- Job: carry the ends of two sliding guide shafts at one end of an air gripper's body. 1200 a year.
- Datum: middle of the upper edge of the outer face.
- It sits in a channel 46 mm wide, against the ceiling. Room: 25 mm down and 16.4 mm inward, where a jaw stops.
- Shafts: 9.49 mm, at 15 mm to each side and 8.3 mm down. Their ends move between flush with the outer face and 8 mm inside it.
- Each shaft runs in a bought bush, 9.525 bore × 11.95 × 6.35 mm long, for an 11.91 mm housing.
- From above: two M5 screws at 5.7 mm to each side, 9.5 mm inward, reaching 9.1 mm below the ceiling; and a 4 mm dowel on the middle line, 13 mm inward and 3.5 mm proud.
- Load: 580 N at each shaft, one up and one down; at the ends of the travel up to 660 N at one of them.
- It must slide off outward for repair. Oil mist, up to 80 °C.

The bushes must stay on the shafts at both ends of the travel, so they have to lie deeper than the 8 mm that the shaft ends draw back. Each bore therefore starts with a 12 mm mouth, 8.5 mm deep, through which the bush passes. Then come its 6.35 mm seat and a 0.85 mm shoulder. That adds up to a block 15.7 mm thick, inside the 16.4 mm allowed.

I mill it from 6061-T6 bar and bore both seats in one set-up, because the two shafts must run parallel.

The block is 45.8 mm wide, so the channel doesn't locate it; a notch 4.05 mm wide does. It fits over the dowel and is open at the inner face, so the block slides off outward once its screws are out.

The opposed loads twist the block with 580 × 30 = 17 N m, which pulls about 450 N on the harder-worked M5. The price of fitting the screws between the bores is a wall of only 0.8 mm beside each thread.

The part in CadQuery (millimetres):

```python
"""End block. Origin: the middle of the upper edge of the outer face, which looks to +Y."""

import cadquery as cq

EDGE = 0.3  # broken edges and lead-ins
SLIP = 0.05  # play of the notch on its dowel
PITCH = {4: 0.7, 5: 0.8, 6: 1.0}  # metric coarse threads
TAP_RUN_OUT = 3
BODY_Z = 17.5  # the body's underside; this and SHAFT_Z are heights above the gripper's lowest face
CHANNEL_W, CHANNEL_H = 46, 24.2
CEILING = BODY_Z + CHANNEL_H
SHAFT_X, SHAFT_Z = 15, 33.4
BUSH_SEAT_D = 11.91
BUSH_L = 6.35
SHAFT_PASS_D, BUSH_SHOULDER = 10.3, 0.85  # the shoulder behind a bush: its hole and its thickness
BLOCK_MOUTH_D, BLOCK_MOUTH_DEPTH = 12, 8.5
BLOCK_W, BLOCK_H = CHANNEL_W - 0.2, 24  # free to line up on the shafts before it is screwed down
BLOCK_T = BLOCK_MOUTH_DEPTH + BUSH_L + BUSH_SHOULDER
BLOCK_SCREW_X, BLOCK_SCREW_INSET = 5.7, 9.5  # from the middle, and from the body's end
BLOCK_SCREW_M = 5
BLOCK_THREAD = 11
BLOCK_DOWEL_D = 4
BLOCK_NOTCH_DEPTH = 4.5
BLOCK_DOWEL_INSET = 13  # from the body's end
SIDES = (1, -1)


def tap_drill(m):
    return m - PITCH[m]


def plate_outline(width, length):
    """A rectangle with broken corners."""
    return cq.Sketch().rect(width, length).vertices().chamfer(EDGE)


def notch_outline():
    """An end block's notch for its dowel. It runs out through the inner face, so that the block slides off the shafts."""
    width = BLOCK_DOWEL_D + SLIP
    return (
        cq.Workplane("XY")
        .center(0, -(BLOCK_T + BLOCK_DOWEL_INSET) / 2)
        .slot2D(BLOCK_T - BLOCK_DOWEL_INSET + width, width, 90)
    )


bore_z = SHAFT_Z - CEILING
outer_bores = [(0, a * SHAFT_X) for a in SIDES]
inner_bores = [(a * SHAFT_X, 0) for a in SIDES]
screws = [(a * BLOCK_SCREW_X, -BLOCK_SCREW_INSET) for a in SIDES]

block = (
    cq.Workplane("XZ", origin=(0, 0, -BLOCK_H / 2))
    .placeSketch(plate_outline(BLOCK_W, BLOCK_H))
    .extrude(BLOCK_T)
    .faces("<Y or >Y")
    .edges()
    .chamfer(EDGE)
)

# Shaft bores: an open mouth, the bush's seat and its shoulder
block = (
    block.copyWorkplane(cq.Workplane("ZX", origin=(0, 0, bore_z)))
    .pushPoints(outer_bores)
    .cskHole(BLOCK_MOUTH_D, BLOCK_MOUTH_D + 2 * EDGE, 90, BLOCK_MOUTH_DEPTH)
    .pushPoints(outer_bores)
    .cboreHole(SHAFT_PASS_D, BUSH_SEAT_D, BLOCK_MOUTH_DEPTH + BUSH_L, BLOCK_T)
    .copyWorkplane(cq.Workplane("XZ", origin=(0, -BLOCK_T, bore_z)))
    .pushPoints(inner_bores)
    .cskHole(SHAFT_PASS_D, SHAFT_PASS_D + 2 * EDGE, 90, BLOCK_T)
)

# Threads, and the notch for the dowel
block = (
    block.copyWorkplane(cq.Workplane("XY"))
    .pushPoints(screws)
    .cskHole(BLOCK_SCREW_M, BLOCK_SCREW_M + 2 * EDGE, 90, BLOCK_THREAD)
    .pushPoints(screws)
    .hole(tap_drill(BLOCK_SCREW_M), BLOCK_THREAD + TAP_RUN_OUT)
    .cut(notch_outline().extrude(-BLOCK_NOTCH_DEPTH))
)

result = block
```
